- Passes torque from a hub to a cam whose axes may lie 0.3 mm apart; 10,000 a year.
- Hub: flange face at z = 0, 42 across, with two opposite slots 8 wide and 3.7 deep, open outward from 14 radius. Its 26 mm barrel runs through the middle and meets the flange face in a 0.2 radius.
- Cam: face at z = 4, 47.6 across, with an 8 wide, 3.5 deep slot across it, at right angles to the hub's.
- Ball cage beside the cam: 50.25 to 56.25 diameter, back end at z = 4.1. It can walk toward the hub and needs a stop. The race around it has a 58.1 bore and begins at z = 3.8.
- Torque 3.8 N m at most, up to 5,600 rpm, greased.
- Play here is divided by 100 at the gearbox output, where under 20 arcsec is allowed.

Two lugs on each face, the pairs at right angles, let the part slide both ways while it turns with hub and cam. The lugs are 7.94 mm wide in 8 mm slots. At 21 mm radius that gives 2 × 0.06 / 21 / 100 rad, or 12 arcsec at the output.

They stand 3 mm high, less than either slot's depth, and start at 16.5 mm radius, well clear of the inner ends of the hub's slots. At 3.8 N m each carries about 100 N, little for sintered steel. At 10,000 a year pressing from powder pays, since milling lugs on both faces would take two settings. Only the lug flanks are ground, because they set the play.

A 53 mm rim, 1.5 mm thick, overlaps the cage by 1.4 mm and stops it after about 0.9 mm. The bore is 26.6 mm, for 0.3 mm of float on the barrel. A sharp edge at z = 0 would run onto the radius at the barrel's foot after only 0.1 mm, so the bore has a 0.3 mm chamfer there, which clears the radius over the whole float.

CAD program (CadQuery, mm):

```python
"""Oldham insert. Floats between hub and cam: two lugs along x slide in the hub's flange, two along y in the cam."""

import cadquery as cq

EDGE = 0.3
LEAD_IN = 0.5
HUB_D = 26
HUB_FLANGE_D = 42
FLOAT_BORE = HUB_D + 0.6  # cam and insert float on the hub
INSERT_T, INSERT_RIM_D, INSERT_RIM_T = 4, 53, 1.5  # the rim keeps the cage on the balls
INSERT_RIM_BACK = 0.8
LUG_W, LUG_H, LUG_FROM, LUG_PLAY = 8, 3, 16.5, 0.06
SEAM_ANGLE = 45

INSERT_RIM_TO = INSERT_T - INSERT_RIM_BACK
INSERT_SECTION = [
    (FLOAT_BORE / 2, EDGE),  # clears the radius at the foot of the hub's barrel
    (FLOAT_BORE / 2 + EDGE, 0),
    (HUB_FLANGE_D / 2, 0),
    (HUB_FLANGE_D / 2, INSERT_RIM_TO - INSERT_RIM_T),
    (INSERT_RIM_D / 2, INSERT_RIM_TO - INSERT_RIM_T),
    (INSERT_RIM_D / 2, INSERT_RIM_TO),
    (HUB_FLANGE_D / 2 + 0.2, INSERT_RIM_TO),
    (HUB_FLANGE_D / 2, INSERT_T),
    (FLOAT_BORE / 2, INSERT_T),
]


def lug_pair(angle, width):
    """Two opposite lugs of the Oldham insert, standing on z = 0."""
    lug_to = HUB_FLANGE_D / 2 + 1
    middle = (LUG_FROM + lug_to) / 2
    bars = (
        cq.Workplane("XY")
        .pushPoints([(middle, 0), (-middle, 0)])
        .rect(lug_to - LUG_FROM, width)
        .extrude(LUG_H)
        .rotate((0, 0, 0), (0, 0, 1), angle)
    )
    return (
        cq.Workplane("XY")
        .circle(HUB_FLANGE_D / 2)
        .extrude(LUG_H)
        .intersect(bars)
        .edges("|Z")
        .fillet(LEAD_IN)
    )


lug_w = LUG_W - LUG_PLAY

disc = (
    cq.Workplane("XZ")
    .polyline(INSERT_SECTION)
    .close()
    .revolve(360, (0, 0), (0, 1))
    .union(lug_pair(SEAM_ANGLE, lug_w).translate((0, 0, -LUG_H)))
    .union(lug_pair(SEAM_ANGLE + 90, lug_w).translate((0, 0, INSERT_T)))
    .faces("<Z or >Z")
    .edges()
    .chamfer(EDGE)
)

result = disc.rotate((0, 0, 0), (0, 0, 1), -SEAM_ANGLE)
```
